In a rubber track's tensioner, this part joins the two legs of a sliding fork that carries the idler wheels, and takes the push of the tension screw. The legs' inner faces are 50.8 mm apart, and each is held by two M6 × 25 screws, 23 mm above and below the push axis, through 14.3 mm of plate. On that axis a 23 mm coil spring with a 16 mm inside diameter presses with 560 N, and inside it the screw's tip pushes with up to 2,050 N more against a hard steel anvil that this part must hold; there are 49 mm above the axis, it slides 17 mm each way in wet grit, and 200 are needed a year.

Treated as a beam between the legs, the block sees (560 + 2,050) N × 50.8 mm / 4 = 33 N m. A piece of 6061-T6 bar, 15.9 mm thick and 62 mm high, has a section modulus of about 2,270 mm³ after its centre hole, so it bears 15 MPa. The thickness is there for the threads more than for strength.

Stock flat bar, 50.8 mm wide, needs only sawing to 62 mm, drilling and tapping, and is then anodised against wet grit. The bar's own edges are the faces that the legs sit on.

Aluminium would dent under the screw's tip, so a tapped M8 hole on the axis takes a short bolt, whose 13 mm hexagon is the anvil and also centres the spring. Each face that takes a leg has two M6 threads 14 mm deep, 46 mm apart; the screws fill 10.7 mm of them, nearly two diameters. At 62 mm the block leaves 8 mm beyond the screw centres.

The model, in build123d:

```python
"""Slider block. It ties the two fork legs together. The idler spring sits on it, round the head of a bolt that is the tension screw's anvil."""

from math import radians, tan
from build123d import *

CORE = {3: 2.5, 4: 3.3, 6: 5, 8: 6.8, 10: 8.5, 12: 10.2, 16: 14}
PITCH = {3: 0.5, 4: 0.7, 6: 1, 8: 1.25, 10: 1.5, 12: 1.75, 16: 2}
CHEEK_GAP = 50.8
GUIDE_SCREWS = 46
BLOCK_T = 15.875
BLOCK_H = 62
BLOCK_THREAD = 14


def holes(plane, d, at, reach=10):
    """Holes square to a plane, cut as far as reach on both sides of it."""
    with Locations(*[plane.location * Pos(u, v) for u, v in at]):
        Cylinder(d / 2, 2 * reach, mode=Mode.SUBTRACT)


def drill_depth(d, thread):
    return thread + 3 * PITCH[d]


def blind_thread(d, thread, mouth):
    """A tapped hole that runs from a location along its -z, with the drill's run-out and point."""
    core, deep = CORE[d] / 2, drill_depth(d, thread)
    with BuildSketch(Plane.XZ, mode=Mode.PRIVATE) as half:
        Polygon((0, 0), (0, -deep - core / tan(radians(59))), (core, -deep), (core, -thread), (d / 2, -thread), (d / 2, 0), align=None)
    hole = revolve(half.sketch, Axis.Z, mode=Mode.PRIVATE)
    add(mouth * hole, mode=Mode.SUBTRACT)


with BuildPart() as p:
    Box(BLOCK_T, CHEEK_GAP, BLOCK_H)
    holes(Plane.YZ, 8, [(0, 0)])
    for side in (-1, 1):
        for z in (-GUIDE_SCREWS / 2, GUIDE_SCREWS / 2):
            blind_thread(6, BLOCK_THREAD, Location((0, side * CHEEK_GAP / 2, z), (-90 * side, 0, 0)))

result = p.part
```
